- Chassis of a toy robot's foot: holds motor, gears, drive wheel and toe roller.
- Datum: the floor under the knee, in the boot's middle plane. x points to the robot's left in both feet, y back, z up; positions are y, z.
- Motor: 130 can, 20 mm round with 15 mm flats, at (-9.4, 20.9), x = -19.5 to 5.5.
- Gear shafts: 2 × 12 mm steel pins at (1.5, 20.9) and (12.5, 20.9), starting at x = 3.9 and 6.3. Gears up to 17.6 mm across, between x = 6.9 and a lid at 17.3, which also carries the wheel axle's other end.
- Wheel: 28 mm, on a 2 mm axle at (21, 14), x = -5 to 5. It is a cup, open toward +x, free to x = -1.3 round the axle.
- Roller: 19 mm wide, on a 3 mm pin at (-43, 6).
- Boot halves: seat at (0.8, 8.4), x = ±19.5, and (28, 29.6), x = ±15.5. The half toward the other foot takes a screw at both places, the outer half only at the second.
- Loads: 0.06 N m at the wheel, 7 N at the teeth, half of 5.3 N weight.
- 200,000 a year.

Small gears only run well if their centres hold to a few hundredths. One ABS moulding therefore carries every axis, and one tool sets most of the distances. The lid adds the wheel axle's second bearing and steadies the gear pins' free ends.

The wheel's bearing stands on a boss that reaches into the cup to x = -1. Its straight bore spans x = 0, right under the tread, so the wheel's load doesn't tilt the axle.

The motor goes in from the gears' side. Its pocket needs draft, which would leave the can loose, so four V ribs with straight crests locate it up to the pinion's end. A raised ring seats the other end.

The gear pins are pressed into holes of 1.98 mm, with a wider lead-in above. Posts to both sides take the boot's screws, and two ribs tie the heel's post to the gear chamber.

The fork for the roller leaves 19.4 mm between cheeks of 2.4 mm. A side core forms that gap from the front. The pin slides through one cheek and is pressed into the other.

The model, in build123d:

```python
"""Gear case."""

import math
from functools import cache
from typing import NamedTuple
from build123d import *

class View(NamedTuple):
    """Axes to draw in: u and v on the paper, w out of it, which is the way a mould opens."""
    u: tuple
    v: tuple
    w: tuple
    origin: tuple = (0, 0, 0)

    def __call__(self, u, v, w):
        return Vector(*(o + a * u + b * v + c * w for a, b, c, o in zip(*self)))

    def at(self, u=0, v=0, w=0):
        return self._replace(origin=tuple(self(u, v, w)))


FRONT, BACK = View((1, 0, 0), (0, 0, 1), (0, -1, 0)), View((1, 0, 0), (0, 0, 1), (0, 1, 0))
OUTER, INNER = View((0, 1, 0), (0, 0, 1), (1, 0, 0)), View((0, 1, 0), (0, 0, 1), (-1, 0, 0))
CENTRE = (0, 0)


def sin(degrees):
    return math.sin(math.radians(degrees))


def cos(degrees):
    return math.cos(math.radians(degrees))


def tan(degrees):
    return math.tan(math.radians(degrees))


def polar(r, degrees, centre=CENTRE):
    return centre[0] + r * cos(degrees), centre[1] + r * sin(degrees)


def pairs_of(x):
    return x, -x


def rect(u0, u1, v0, v1):
    return [(u0, v0), (u1, v0), (u1, v1), (u0, v1)]


WALL, THIN, RIB = 1.6, 1.4, 1.2
DRAFT = 1.5
RIB_DRAFT = 0.6
FILLET, ROOT_FILLET = 0.8, 0.5  # inside corners between walls, and at the roots of ribs and bosses
SHAFT_TIGHT = 0.04
CASE_TIGHT = 0.02
LAND = 2.9
THROUGH = "through"  # marks a point that an outline passes smoothly; a number in its place is a corner radius
PILOT = 1.84
BOSS = 4.6
SPIGOT = 1
CLOSE = 0.1  # play of a moulded bore on a steel pin
WHEEL_D = 28
WHEEL = (21, WHEEL_D / 2)
MODULE = 0.5
PINION_Z = 10
GEAR_Z = 34
MESH, CLIMB = MODULE * (PINION_Z + GEAR_Z) / 2 - CLOSE / 2, 141  # the teeth push the gears apart by their play
SECOND = polar(MESH, CLIMB, WHEEL)
FIRST = polar(MESH, 180, SECOND)
MOTOR, V_RIB_ANGLE = polar(MESH, 180, FIRST), 50
SHAFT_D, MOTOR_D, MOTOR_FLATS, MOTOR_L = 2, 20, 15, 25  # a 130 can
CASE_X, CASE_FLOOR, LID_X, LEVEL = 5.5, 6.9, 17.3, 3.2
GEAR_SHAFTS = [(FIRST, CASE_FLOOR - 3), (SECOND, CASE_FLOOR - 0.6)]
SPACER_D = 3.8  # the bosses under the gears and the axle gear's hub, which the teeth of the wheel before them must pass
CHAMBER = [(30.4, 4.6, 9), (30.4, 19.5, 9), (18, 30.4, 9), (-17.8, 31.7, 6), (-17.8, 10.1, 6), (8.5, 11.9, 3), (13, 4.6, 6)]
LID_SCREWS, CASE_POSTS = [(-20.2, 22.4), (21.3, 31)], [((0.8, 8.4), 19.5), ((28, 29.6), 15.5)]  # each post with its half length
ROLLER = (-43, 6)
ROLLER_W = 19
FORK, FORK_X, FORK_T = [(-18, 27), (-18, 14.5), (ROLLER[0] - 0.8, ROLLER[1] - 3.8, 3.2), (ROLLER[0] - 5.2, ROLLER[1] + 2.6, 3.2)], ROLLER_W / 2 + 0.2, 2.4
ROLLER_PIN_D = 3


def strip(a, b, width):
    """The outline of a bar from a to b."""
    du, dv = ((q - p) * width / 2 / math.dist(a, b) for p, q in zip(a, b))
    return [(a[0] + dv, a[1] - du), (b[0] + dv, b[1] - du), (b[0] - dv, b[1] + du), (a[0] - dv, a[1] + du)]


def grown(points, by, r=0):
    """An outline moved outward; corners without a radius of their own take r."""
    n, out = len(points), []
    turn = math.copysign(1, sum(p[0] * q[1] - p[1] * q[0] for p, q in zip(points, [*points[1:], points[0]])))
    for i, p in enumerate(points):
        a, b = ((Vector(*y[:2]) - Vector(*x[:2])).normalized() for x, y in ((points[i - 1], p), (p, points[(i + 1) % n])))
        step = Vector(a.Y + b.Y, -a.X - b.X) * (turn * by / max(1 + a.dot(b), 0.4))
        mark = p[2] if len(p) > 2 else r
        if mark and mark != THROUGH:
            mark = max(mark + by * math.copysign(1, turn * a.cross(b).Z), 0.2)
        out.append((p[0] + step.X, p[1] + step.Y, mark))
    return out


def loop(spots, marks):
    """A closed wire of lines, corner arcs and splines."""
    n, edges, ends = len(spots), [], {}
    corners = [i for i in range(n) if marks[i] != THROUGH]
    for i in corners:
        ends[i] = (spots[i], spots[i])
        if marks[i] and THROUGH not in (marks[i - 1], marks[(i + 1) % n]):
            a, b = spots[i - 1] - spots[i], spots[(i + 1) % n] - spots[i]
            back = min(marks[i] / tan(a.get_angle(b) / 2), 0.49 * a.length, 0.49 * b.length)
            ends[i] = (spots[i] + a.normalized() * back, spots[i] + b.normalized() * back)
    for i, j in zip(corners, [*corners[1:], corners[0] + n]):
        if ends[i][0] != ends[i][1]:
            edges.append(Edge.make_tangent_arc(ends[i][0], spots[i] - spots[i - 1], ends[i][1]))
        run = [ends[i][1], *(spots[k % n] for k in range(i + 1, j)), ends[j % n][0]]
        edges.append(Edge.make_line(*run) if len(run) == 2 else Edge.make_spline(run))
    return Wire(edges)


def ring(view, points, w, grow=0, r=0):
    """An outline at height w, which may be a list, or a function of u and v."""
    points = grown(points, grow, r)
    heights = [w(*p[:2]) for p in points] if callable(w) else w if isinstance(w, list) else [w] * len(points)
    return loop([view(p[0], p[1], h) for p, h in zip(points, heights)], [p[2] for p in points])


def mound(view, points, levels, r=0):
    """A solid through one outline at several (height, growth)."""
    return Solid.make_loft([ring(view, points, w, grow, r) for w, grow in levels], ruled=True)


def prism(view, points, w0, w1, draft=0.0, r=0, grow=0):
    """An outline extruded from w0 to w1, growing by its draft on the way."""
    if not draft:
        return Solid.extrude(Face(ring(view, points, w0, grow, r)), view(0, 0, w1) - view(0, 0, w0))
    return mound(view, points, [(w0, grow), (w1, grow + abs(w1 - w0) * tan(draft))], r)


def rib(view, a, b, w0, w1=45, thick=RIB):
    return prism(view, strip(a, b, thick), w0, w1, RIB_DRAFT)


def turned(view, at, profile):
    """A profile of (radius, height) revolved about w."""
    spots = [view(*polar(p[0], 37, at), p[1]) for p in profile]
    return Solid.revolve(Face(loop(spots, [p[2] if len(p) > 2 else 0 for p in profile])), 360, Axis(view(*at, 0), view.w))


def post(view, at, d, w0, w1, draft=0.0):
    """A pin of diameter d at w0, growing by its draft toward w1."""
    return turned(view, at, [(0, w0), (d / 2, w0), (d / 2 + abs(w1 - w0) * tan(draft), w1), (0, w1)])


def landed(view, at, d, w0, w1, draft=RIB_DRAFT):
    """A pin or bore that is straight where it grips, from w0, and has draft from there to w1."""
    step = w0 + math.copysign(LAND, w1 - w0)
    return turned(view, at, [(0, w0), (d / 2, w0), (d / 2, step), (d / 2 + abs(w1 - step) * tan(draft), w1), (0, w1)])


def below(view, w=0, reach=150):
    """All that lies behind the parting."""
    return prism(view, rect(-reach, reach, -reach, reach), w - reach, w)


def join(*solids):
    add(list(solids), clean=False)


def cut(*solids):
    add(list(solids), clean=False, mode=Mode.SUBTRACT)


def common(a, b):
    with BuildPart() as part:
        join(a)
        add(b, clean=False, mode=Mode.INTERSECT)
    return part.part


def less(a, *others):
    with BuildPart() as part:
        join(a)
        cut(*others)
    return part.part


def rounded(core, view, r=FILLET, foot=0, least=0):
    """A part of the core with its corners beyond the foot rounded; they are the moulding's inside corners.
    Pockets of less than the least volume take a quarter of the wall."""
    with BuildPart() as part:
        for cell in core.solids():
            sides = {}
            for face in cell.faces():
                for edge in face.edges():
                    sides.setdefault(edge, []).append(face.normal_at(edge @ 0.5))
            corners = [edge for edge, (a, *b) in sides.items() if b and a.get_angle(b[0]) > 30 and (edge @ 0.5 - view(0, 0, foot)).dot(Vector(view.w)) > 0 and not cell.is_inside(edge @ 0.5 + (a - b[0]) * 0.05)]
            join(cell.fillet(r if cell.volume > least else WALL / 4, corners))
    return part.part


def bosses(view, spots, tip=-SPIGOT, root=45):
    return [post(view, p, BOSS, tip, root, RIB_DRAFT) for p in spots]


def pilots(view, spots, tip=-SPIGOT, floor=7):
    """Holes for tapping screws, with a lead-in; floor may be a function of u and v."""
    out = []
    for p in spots:
        end = min(floor(*p), tip + 15) if callable(floor) else floor
        way = math.copysign(1, end - tip)
        out.append(turned(view, p, [(0, tip - way * 0.2), (PILOT / 2 + 0.5, tip - way * 0.2), (PILOT / 2, tip + way * 0.3), (PILOT / 2 - abs(end - tip) * tan(RIB_DRAFT), end), (0, end)]))
    return out


def moulded(form, hollow, view, slides=()):
    """A moulding: its outer form, less what the core and the side cores (solid, way out) take from it.
    Without a hollow, it is parted through its middle."""
    with BuildPart() as piece:
        join(form.part)
        if hollow:
            cut(hollow.part)
        if slides:
            cut(*(core for core, _ in slides))
    part = Part(piece.solids())
    part.tooling = (form.part, hollow and hollow.part, view.w, list(slides))
    return part


def motor_can(view, at, grow, w0, w1, draft=0.0):
    return common(post(view, at, MOTOR_D + 2 * grow, w0, w1, draft), prism(view, rect(at[0] - MOTOR_FLATS / 2, at[0] + MOTOR_FLATS / 2, at[1] - 15, at[1] + 15), w0, w1, draft, grow=grow))


@cache
def make_gear_case():
    """The drive's chassis: gear chamber, motor pocket, two posts for the boot's screws, and a fork for the toe roller, which a side core opens."""
    end, cheek, (y, z) = CASE_X - MOTOR_L, FORK_X + FORK_T, MOTOR
    heel, half_heel = CASE_POSTS[1]
    foot_of_stay = polar(5.3, 250, heel)
    webs = [strip(CASE_POSTS[0][0], (CASE_POSTS[0][0][0], 12), 3), [polar(2, 80, LID_SCREWS[1]), polar(2, 80, heel), polar(2, -10, heel), (29, 22), (20, 24)]]
    stays = [(LID_SCREWS[1], heel), (foot_of_stay, heel)]  # ribs that tie the heel's post to the chamber, and carry the wheel's load
    with BuildPart() as form:
        join(prism(OUTER, CHAMBER, CASE_X, LID_X + 1, RIB_DRAFT, grow=RIB + 0.2), motor_can(OUTER, MOTOR, RIB + 0.05, end - ROOT_FILLET - THIN, CASE_X + 0.5, 0.9), *(prism(OUTER, web, half_heel, CASE_X + 0.01) for web in webs))
        join(*(post(OUTER, p, BOSS + 0.4, CASE_X + 0.02, LID_X + 1, RIB_DRAFT) for p in LID_SCREWS), *(post(OUTER, p, BOSS, -half, CASE_FLOOR + 0.5, 0.8) for p, half in CASE_POSTS), *(post(OUTER, p, BOSS + 0.4, CASE_FLOOR, half + 1) for p, half in CASE_POSTS))
        join(post(OUTER, WHEEL, 4.8, -1, CASE_X + 1, DRAFT), post(OUTER, FIRST, 4.8, GEAR_SHAFTS[0][1] - RIB, CASE_X + 1, DRAFT), prism(OUTER, FORK, -cheek, cheek + 1, RIB_DRAFT))
        cut(*(pilots(OUTER, [p], -half, 13 - half)[0] for p, half in CASE_POSTS), post(OUTER, MOTOR, 10.4, end - 3, end + 1), prism(OUTER, rect(y - 4.5, y + 4.5, z + 2, z + 14), end - 3, end + 2.4, -DRAFT))
        cut(post(OUTER, ROLLER, ROLLER_PIN_D + 0.05, -cheek - 1, 0.5 - FORK_X))
    with BuildPart() as pocket:
        join(rounded(motor_can(OUTER, MOTOR, 0.02, end - ROOT_FILLET - 0.05, CASE_FLOOR + 0.1, 0.75), INNER, ROOT_FILLET, -end))
        cut(post(OUTER, MOTOR, MOTOR_FLATS - 1.6, end, end - 1, DRAFT))  # the can seats on this ring, clear of the rounded corner
        # four V ribs with straight crests fill the draft's gap, and locate the can right up to its pinion end
        for angle in (*pairs_of(V_RIB_ANGLE), *pairs_of(180 - V_RIB_ANGLE)):
            crest = polar(MOTOR_D / 2, angle, MOTOR)
            cut(prism(OUTER, [crest, polar(1, angle - 45, crest), polar(1, angle + 45, crest)], end - 1, CASE_X - 0.3))
    with BuildPart() as hollow:
        join(below(INNER, -CASE_FLOOR))
        chamber = prism(OUTER, CHAMBER, LID_X + 1, CASE_FLOOR, -0.9, grow=0.15)
        cut(prism(OUTER, CHAMBER, LID_X, CASE_FLOOR - 0.5, 0.9, grow=RIB))
        join(rounded(chamber, INNER, foot=-CASE_FLOOR - 1), common(chamber, below(BACK, y + MOTOR_FLATS / 2 + 1)))  # the motor goes in past a square corner
        cut(*bosses(OUTER, LID_SCREWS, LID_X, CASE_FLOOR - 0.5), *(bosses(OUTER, [p], half, CASE_FLOOR - 0.5)[0] for p, half in CASE_POSTS), prism(OUTER, FORK, cheek, CASE_FLOOR - 0.4, RIB_DRAFT, grow=0.1))
        cut(*(rib(OUTER, *stay, half_heel - SPIGOT - 0.5, CASE_FLOOR - 0.5, THIN) for stay in stays))
        cut(*(post(OUTER, p, SPACER_D, CASE_FLOOR + 0.25 + k * LEVEL, CASE_FLOOR - 0.5, RIB_DRAFT) for k, p in ((0, FIRST), (1, SECOND), (0, WHEEL))))
        join(pocket.part, landed(OUTER, WHEEL, SHAFT_D + CLOSE, -1.1, LID_X, 1), post(OUTER, ROLLER, ROLLER_PIN_D - SHAFT_TIGHT, FORK_X - 0.5, cheek + 1))
        join(*(post(OUTER, p, d, floor + up, LID_X, draft) for p, floor in GEAR_SHAFTS for d, up, draft in ((SHAFT_D - CASE_TIGHT, 0, 0), (SHAFT_D + 0.3, LAND, DRAFT))))  # seats of the gear shafts, and their lead-ins
        join(*pilots(OUTER, LID_SCREWS, LID_X, LID_X - 8), *(pilots(OUTER, [p], half, half - 8)[0] for p, half in CASE_POSTS))
    (root, foot), back = FORK[1], ROLLER[0] + ROLLER[1] + 1
    room = prism(OUTER, [(root - 1, 40), (root - 0.7, foot + 1.5), (back, ROLLER[1] + 2.4), (back - 0.3, -9), (-70, -9), (-70, 40)], -cheek, cheek)
    gap = less(common(room, prism(FRONT, rect(-FORK_X, FORK_X, -9, 40), -root, 70, 0.5, grow=-0.2)), prism(FRONT, rect(CASE_X - 0.3, cheek, -9, 45), 10, BOSS / 2 + 0.7 - LID_SCREWS[0][0], -0.5))
    return moulded(form, hollow, INNER, [(rounded(gap, BACK, foot=-60), (0, -1, 0))])


result = make_gear_case()
```
